This part joins a motor and a geared rotor shaft in a quadcopter's pod. Datum: rotor axis, x outward, z = 0 at the pod's seam.

- **Motor:** axis at x = -18, shaft up, can 20.4 mm across, 15.4 mm over flats (facing ±y), 25 mm long. Two M2 holes at y = ±5.5; shaft 8.5 mm proud. It must come out with its 6.85 mm pinion on.
- **Rotor shaft:** 3.99 mm journal in two 4 x 9 x 4 bearings. Gear hub's underside at z = 8.2, retaining clip's top at z = -16. Gear 31.2 mm across, from z = 10.2.
- **Pod:** two 4.3 mm spigots at (10.3, ±9), tops at z = 2.6, screws from below; a 1.5 mm sheet lies round them. One boss at x = -36.85, top at z = -4. The cover's screw well comes down at x = -23.85 to z = 15.5, and its 2 mm screw runs on to z = 8.9.
- **Room:** pod radius 22.6 at the seam; below z = -10 only a cup, which narrows to 8 to 9 mm either side of the arm's axis at its floor, z = -23. The arm inboard is 22 mm wide, but two webs, 7.8 mm apart and up to z = 2, run along it as far as the boss.

Loads: 2.5 N lift, 0.042 N m, motor heat. 200,000 a year.

The 18 mm centre distance matters most, so one moulding holds both axes. Glass-filled nylon keeps it stiff beside a hot motor.

A 1.5 mm deck at z = 6.5 to 8 carries the motor below it on two screws. Four ribs nest the can, with at most 0.12 mm at each end along the arm. The deck's 7.1 mm hole lets the pinion through.

A tube, 11.8 mm across at its lower end, holds the bearings between the gear's hub and the clip, 20 mm apart between centres. Six crush ribs in each seat close to 8.9 mm and grip the 9 mm rings. Lift pushes the lower bearing up against a shoulder, so the ribs carry none of it.

Sockets seat on the spigots' tops at z = 2.6. The posts round them end at z = 1.5, just on the sheet, so the screws do not squeeze it. A sunk well reaches the third boss, and a post rises to z = 15.5 for the cover's screw, 0.3 mm clear of the pinion.

The part in build123d (millimetres):

```python
"""Motor carrier."""

import functools
import math
from build123d import *

SHAFT_PITCH = 260
ARM = SHAFT_PITCH / math.sqrt(2)
SIDES = (1, -1)
WALL = 1.4
DRAFT, FINE_DRAFT = 0.7, 0.55
PILOT, BOSS, PASS, WELL = 1.6, 4.4, 2.3, 4.6  # for 2 mm tapping screws
RAMP_SCREW, RAMP_SCREW_Z = 160, 15.5
TIP_SCREW = (10.3, 9)  # from the rotor's axis
TIP_SPIGOT, TIP_SEAT, TIP_POST = 4.3, 2.6, 6.4  # two spigots locate the sheet and this carrier
FOOT_SCREW, FOOT_SCREW_Z = 147, -4
MODULE, PINION_TEETH, GEAR_TEETH, SHIFT = 0.5, 11, 61, 0.35
PINION_D = MODULE * (PINION_TEETH + 2 + 2 * SHIFT)
CENTRES = MODULE * (PINION_TEETH + GEAR_TEETH) / 2
MOTOR_D = 20.4
MOTOR_FLATS = 15.4
MOTOR_HOLES = 11
MOTOR_FACE = 6.5
DECK = 1.5
DECK_TOP = MOTOR_FACE + DECK
BEARING_D = 9
BEARING_WIDE = 4
BEARINGS_Z = (DECK_TOP - BEARING_WIDE, -16)
TUBE_D, TUBE_BORE = 11.8, 7.8
SEAT_D, CRUSH_RIBS, CRUSH_D, CRUSH_FIT = BEARING_D + 0.1, 6, 0.8, 0.1
BLANK_WEB = 1.5  # the sheet round the spigots


def tan(degrees):
    return math.tan(math.radians(degrees))


def pin(x, y, d, z0, z1):
    return Solid.make_cylinder(d / 2, abs(z1 - z0), Plane((x, y, min(z0, z1))))


def post(x, y, d, root, tip, draft=DRAFT):
    """A round boss or core pin along z, d across at its tip."""
    return Solid.make_cone(d / 2 + abs(tip - root) * tan(draft), d / 2, abs(tip - root), Plane((x, y, root), (1, 0, 0), (0, 0, tip - root)))


def rib(x0, x1, y0, y1, root, tip, draft=DRAFT):
    """A drafted block along z, with these sizes at its tip."""
    grown = 2 * abs(tip - root) * tan(draft)
    with BuildPart() as block:
        with BuildSketch(Plane(((x0 + x1) / 2, (y0 + y1) / 2, root), (1, 0, 0), (0, 0, tip - root))):
            Rectangle(abs(x1 - x0) + grown, abs(y1 - y0) + grown)
        extrude(amount=abs(tip - root), taper=draft)
    return block.solid()


def slot(a, b, wide, root, tip):
    """A drafted, round-ended blade along z, from plan point a to b."""
    a, b = Vector(a), Vector(b)
    with BuildPart() as blade:
        with BuildSketch(Plane((a + b) / 2 + Vector(0, 0, root), b - a, (0, 0, tip - root))):
            SlotCenterToCenter((b - a).length, wide + 2 * abs(tip - root) * tan(DRAFT))
        extrude(amount=abs(tip - root), taper=DRAFT)
    return blade.solid()


def pilot(x, y, mouth, tip):
    """The drafted hole that a tapping screw cuts into."""
    return post(x, y, PILOT + 0.06 - 2 * abs(tip - mouth) * tan(FINE_DRAFT), mouth, tip, FINE_DRAFT)


def well_wall(x, y, mouth, seat):
    """The cup round a sunk screw; its outer floor lies at seat."""
    return post(x, y, WELL + 2.4, mouth, seat)


def well_hole(x, y, mouth, seat):
    way = math.copysign(1, seat - mouth)
    return post(x, y, WELL, mouth, seat - way * WALL).fuse(pin(x, y, PASS, seat - way * (WALL + 1), seat + way * 0.5))


def both_sides(shapes):
    return [*shapes, *(s.mirror(Plane.XZ) for s in shapes)]


def belt(circles, z=0.0, inset=0.0):
    """The outline that runs anticlockwise round circles (x, y, radius)."""
    discs, runs = [(Vector(x, y, z), r - inset) for x, y, r in circles], []
    for (a, ra), (b, rb) in zip(discs, discs[1:] + discs[:1]):
        out = (b - a).normalized().rotate(Axis.Z, -math.degrees(math.acos((ra - rb) / (b - a).length)))
        runs.append((a + out * ra, b + out * rb))
    edges = []
    for (start, end), (following, _) in zip(runs, runs[1:] + runs[:1]):
        edges += [Edge.make_line(start, end), Edge.make_tangent_arc(end, end - start, following)]
    return Wire(edges)


def bearing_seat(shoulder, mouth):
    """A drafted bore with a lead-in, whose straight crush ribs grip the outer ring."""
    way, r = math.copysign(1, mouth - shoulder), (BEARING_D - CRUSH_FIT + CRUSH_D) / 2
    ribs = [pin(r, 0, CRUSH_D, shoulder, mouth - 0.6 * way).rotate(Axis.Z, 360 * k / CRUSH_RIBS) for k in range(CRUSH_RIBS)]
    return post(0, 0, SEAT_D, mouth, shoulder).fuse(post(0, 0, SEAT_D, mouth, mouth - 0.3 * way, 45)).cut(*ribs)


def carrier_bores():
    """The two bearing seats and the bore between them."""
    upper, lower = BEARINGS_Z
    return [bearing_seat(upper, DECK_TOP), post(0, 0, TUBE_BORE - 0.3, upper, lower + BEARING_WIDE, FINE_DRAFT), bearing_seat(lower + BEARING_WIDE, lower)]


def carrier_well():
    return well_hole(FOOT_SCREW - ARM, 0, DECK_TOP + 0.5, FOOT_SCREW_Z)


@functools.cache
def make_motor_carrier():
    """Holds the motor's can between four ribs, and both bearings, so that it alone sets the mesh. It lifts out under the pod cover"""
    foot, ramp, nest = FOOT_SCREW - ARM, RAMP_SCREW - ARM, MOTOR_D / 2 + 0.12
    tips = [(TIP_SCREW[0], s * TIP_SCREW[1]) for s in SIDES]
    with BuildPart() as carrier:
        with BuildSketch(Plane.XY.offset(MOTOR_FACE)):
            add(Face(belt([(*tips[1], TIP_POST / 2 + 0.3), (*tips[0], TIP_POST / 2 + 0.3), (-CENTRES - 4.5, 2.5, 7.3), (-CENTRES - 4.5, -2.5, 7.3)])))
            add(Face(belt([(-CENTRES, 0, 6), (foot, 0, 4.4)])))
        extrude(amount=DECK)
        add(post(0, 0, TUBE_D, MOTOR_FACE, BEARINGS_Z[1], FINE_DRAFT))
        for s in SIDES:
            side = s * (MOTOR_FLATS / 2 + 0.2)
            add(rib(-CENTRES - 8, -6, side, side + s * 1.2, MOTOR_FACE, 0))
            add(slot((4.5, 3.9 * s), (tips[0][0] - 1.9, s * (tips[0][1] - 1.7)), 1.2, MOTOR_FACE, TIP_SEAT + 0.3))
        add([post(x, y, TIP_POST, MOTOR_FACE, BLANK_WEB) for x, y in tips])
        add(well_wall(foot, 0, MOTOR_FACE, FOOT_SCREW_Z))
        add([rib(foot + 3, -CENTRES - nest, -0.6, 0.6, MOTOR_FACE, 1), rib(nest - CENTRES, -5, -0.6, 0.6, MOTOR_FACE, 1)])
        add(post(ramp, 0, BOSS - 0.3, DECK_TOP, RAMP_SCREW_Z))
        add([*carrier_bores(), carrier_well(), *carrier_holes(), *tip_sockets(), ramp_pilot()], mode=Mode.SUBTRACT)
    return carrier.part


def carrier_holes():
    """A motor goes in and comes out with its pinion on."""
    top = DECK_TOP + 0.5
    return [pin(-CENTRES, 0, PINION_D + 0.25, MOTOR_FACE - 0.5, top), *(pin(-CENTRES, s * MOTOR_HOLES / 2, 2.2, MOTOR_FACE - 0.5, top) for s in SIDES)]


def tip_sockets():
    """They seat on the pod's spigots, so that no screw clamps through the soft sheet."""
    return both_sides([post(*TIP_SCREW, TIP_SPIGOT + 0.1, BLANK_WEB - 0.5, TIP_SEAT).fuse(pilot(*TIP_SCREW, TIP_SEAT, DECK_TOP))])


def ramp_pilot():
    return pilot(RAMP_SCREW - ARM, 0, RAMP_SCREW_Z, DECK_TOP - 0.3)


result = make_motor_carrier()
```
